- Seals a plastic motor cover to the end of a robot's elbow barrel against dust and oil mist.
- Datum: the barrel's axis. The barrel's end face is a flat ring, 120 inside and 144 outside.
- The cover's rim is 138 inside and 143 outside. Round each of its six screws, on a 132 mm circle, it also has a flat pad of 7.3 mm radius.
- In each pad a metal sleeve, 6 mm across, stands 1 mm out and rests on the barrel. So the gap is always 1 mm.
- The screw holes themselves are not sealed, so the seal must pass on their inner side.
- The cover comes off for service, and the seal should recover.
- Quantity: 800 a year.

The gap is fixed at 1 mm, so I take closed-cell foam sheet of 1.5 mm. It is squeezed by a third, closes on a moulded rim without much force, and springs back after service.

The ring is 143 outside and 121 inside. The rim alone would need only a narrow band, but at each screw the sealing line has to move inward, behind the sleeve. There the foam has a notch of 3.15 mm radius, open to the outside, which clears the sleeve by 0.15. A web 3.5 mm wide passes inside it, under the cover's pad. The web bulges 0.65 mm into the barrel's bore, which leaves almost 3 mm of it on metal. Whatever creeps in along a screw stays outside the seal.

The shape is flat, so a steel-rule die cuts it in one stroke.

The part in build123d (millimetres):

```python
"""Motor cover gasket."""

import math
from build123d import *

Z = Vector(0, 0, 1)
GASKET = 1


def polar(r, angle):
    return r * math.cos(math.radians(angle)), r * math.sin(math.radians(angle))


def ring(pcd, count, start=0.0, skip=()):
    return [polar(pcd / 2, start + 360 * k / count) for k in range(count) if k not in skip]


def disc(d):
    return Face(Wire.make_circle(d / 2))


def hull(*circles):
    """The outline drawn tight round circles (x, y, radius), given anticlockwise."""
    ways = []
    for (x0, y0, r0), (x1, y1, r1) in zip(circles, circles[1:] + circles[:1]):
        ways.append(math.degrees(math.atan2(y1 - y0, x1 - x0) - math.acos((r0 - r1) / math.hypot(x1 - x0, y1 - y0))))
    spot = lambda c, a: Vector(c[0], c[1]) + Vector(*polar(c[2], a))
    edges = []
    for k, c in enumerate(circles):
        a, b = ways[k - 1], ways[k]
        edges.append(Edge.make_three_point_arc(spot(c, a), spot(c, a + (b - a) % 360 / 2), spot(c, b)))
        edges.append(Edge.make_line(spot(c, b), spot(circles[(k + 1) % len(circles)], b)))
    return Face(Wire(edges))


BARREL_R = 72
BARREL_BORE = 120
MOTOR_COVER_SCREWS = ring(132, 6, 30)
COVER_WALL = 2.5
GASKET_SHEET = 1.5
GASKET_WEB = 3.5
LIMITER = (4.4, 6, COVER_WALL + GASKET)


def radially(p):
    return Vector(*p).normalized()


outer = disc(2 * BARREL_R - 1)
inner = disc(BARREL_BORE + 1)
screws = MOTOR_COVER_SCREWS
outward = radially

r = LIMITER[1] / 2 + 0.15
with BuildPart() as sheet:
    with BuildSketch():
        add(inner)
        with Locations(screws):
            Circle(r + GASKET_WEB, mode=Mode.SUBTRACT)
        window = faces().sort_by(SortBy.AREA)[-1]
        add(outer, mode=Mode.REPLACE)
        add([window, *[hull((*p, r), (*tuple(Vector(*p) + outward(p) * 16)[:2], r + 1)) for p in screws]], mode=Mode.SUBTRACT)
    extrude(amount=GASKET_SHEET, dir=Z)

result = sheet.part
```
